Dust on an encoder's glass disc blocks its light. One piece should shield the disc and also hold the light source. Heights are from the round plate it stands on; x and y are from the axis.

- Plate: 54 mm across, M2 threads at (±6.5, −23), for screws 12 mm long.
- Disc: 38 mm across, turning between 4.4 and 5.4 mm.
- Main board: 51 mm across, from 8 to 9.6 mm; it closes the top, but for a 6.5 mm hole in the middle in which a 5.5 mm screw head stands. It is cut away 18.8 mm wide beyond y = −20.1, and 8.8 mm wide from there to y = −11.6. A lower board has the wider cut too.
- Light source: can 4.7 mm in diameter with a 5.4 mm flange, pointing at the disc at (0, −16). Its flange belongs at 11.6 mm, square to the disc.
- About 90 °C, vibration.
- 20,000 motors a year, one each.

The shield and the lamp holder both surround the disc, so one moulding does both jobs and the lamp's position needs no adjustment. PBT with 30% glass keeps its shape at 90 °C.

The wall is 1.1 mm thick, 54 mm outside and 9.6 mm high, level with the top of the main board. The board lies inside it with 0.3 mm all round, which keeps coarse dust out. This does not seal the chamber: finer dust must be stopped by the motor's own gasketed cover.

From the wall a bridge 8 mm wide and 2 mm thick reaches in through the board's cut-out. Its underside is at 7.6 mm, 2.2 mm above the disc. A collar on it, bored 4.8 mm, rises to 11.6 mm. The lamp's flange rests on this face, which squares the beam, and is bonded there.

Two columns, 5 mm wide, stand under the bridge's root outside the disc's edge. The screws pass through them and clamp the lamp's support straight to the plate. Everything opens along the axis, so a two-plate mould is enough.

The part in FreeCAD (millimetres):

```python
"""Dust ring."""

import math
import FreeCAD as App
import Part
from FreeCAD import Vector

CLEAR = {2: 2.4, 2.5: 2.9, 3: 3.4, 4: 4.5}  # ISO 273 clearance holes
BOARD_T = 1.6
HOUSING_Z = 122
HOUSING_D = 54
HOUSING_T = 3
TRACK_R = 16
MAIN_BOARD_Z = 133
MAIN_BOARD_TOP = MAIN_BOARD_Z + BOARD_T
DUST_RING_Z, DUST_RING_WALL = HOUSING_Z + HOUSING_T, 1.2
DUST_RING_HOLES, COLUMN_D = [(6.5, -23), (-6.5, -23)], 5
BRIDGE_W = 8
BRIDGE_T = 2
LAMP_COLLAR = 2
LAMP_D = 4.7
LAMP_PLAY = 0.1


def rectangle(width, height, radius, centre, z):
    """A wire round a rectangle with rounded corners, at height z."""
    u, v = width / 2 - radius, height / 2 - radius
    arcs = []
    for i, (du, dv) in enumerate([(u, v), (-u, v), (-u, -v), (u, -v)]):
        middle = Vector(centre[0] + du, centre[1] + dv, z)
        arcs.append(Part.makeCircle(radius, middle, Vector(0, 0, 1), 90 * i, 90 * i + 90))
    edges = []
    for i, arc in enumerate(arcs):
        following = arcs[(i + 1) % 4]
        edges += [arc, Part.makeLine(arc.Vertexes[-1].Point, following.Vertexes[0].Point)]
    return Part.Wire(edges)


def round_prism(diameter, centre, start, end, angle):
    """A round peg from z = start up to z = end, narrowing that way by the draft angle."""
    narrowing = (end - start) * math.tan(math.radians(angle))
    return Part.makeCone(diameter / 2, diameter / 2 - narrowing, end - start, Vector(*centre, start))


def lamp_bridge(start, end):
    """The dust ring's support and bridge."""
    x, y = DUST_RING_HOLES[0]
    support = rectangle(2 * x + COLUMN_D, 12, COLUMN_D / 2, (0, y + COLUMN_D / 2 - 6), start)
    bridge = rectangle(BRIDGE_W, 20, 1.5, (0, BRIDGE_W / 2 - TRACK_R - 10), start)
    up = Vector(0, 0, end - start)
    return Part.Face(support).extrude(up).fuse(Part.Face(bridge).extrude(up)).removeSplitter()


def column(x, y, top, angle):
    """A column from z = top down to z = 0, narrowing that way by the draft angle."""
    centre = (x, y - COLUMN_D / 2)
    radius = COLUMN_D / 2 - 0.1
    d = top * math.tan(math.radians(angle))
    foot = rectangle(COLUMN_D - 2 * d, 2 * COLUMN_D - 2 * d, radius - d, centre, 0)
    head = rectangle(COLUMN_D, 2 * COLUMN_D, radius, centre, top)
    return Part.makeLoft([foot, head], True, True)


height, outer = MAIN_BOARD_TOP - DUST_RING_Z, HOUSING_D / 2
inner = outer - DUST_RING_WALL
ring = Part.makeCone(outer, outer - 0.1, height).cut(Part.makeCone(inner + 0.1, inner, height))

# The bridge and columns end inside the ring's wall
limit = Part.makeCylinder(outer - 0.6, height)
bridge = lamp_bridge(height - BRIDGE_T, height).common(limit)
columns = [column(x, y, height - BRIDGE_T, 0.6).common(limit) for x, y in DUST_RING_HOLES]
collar = round_prism(LAMP_D + 2.8, (0, -TRACK_R), height, height + LAMP_COLLAR, 2)
body = ring.multiFuse([bridge] + columns + [collar]).removeSplitter()

# Lamp hole, countersunk at 40 degrees
top = height + LAMP_COLLAR
hole_r, sink_r = (LAMP_D + LAMP_PLAY) / 2, LAMP_D / 2 + 0.2
sink_depth = (sink_r - hole_r) / math.tan(math.radians(40 / 2))
body = body.cut(Part.makeCylinder(hole_r, top, Vector(0, -TRACK_R, 0)))
body = body.cut(Part.makeCone(hole_r, sink_r, sink_depth, Vector(0, -TRACK_R, top - sink_depth)))

# Screw holes
for centre in DUST_RING_HOLES:
    body = body.cut(round_prism(CLEAR[2] + 0.2, centre, 0, height, 0.6))

result = body.removeSplitter()
Part.show(result)
```
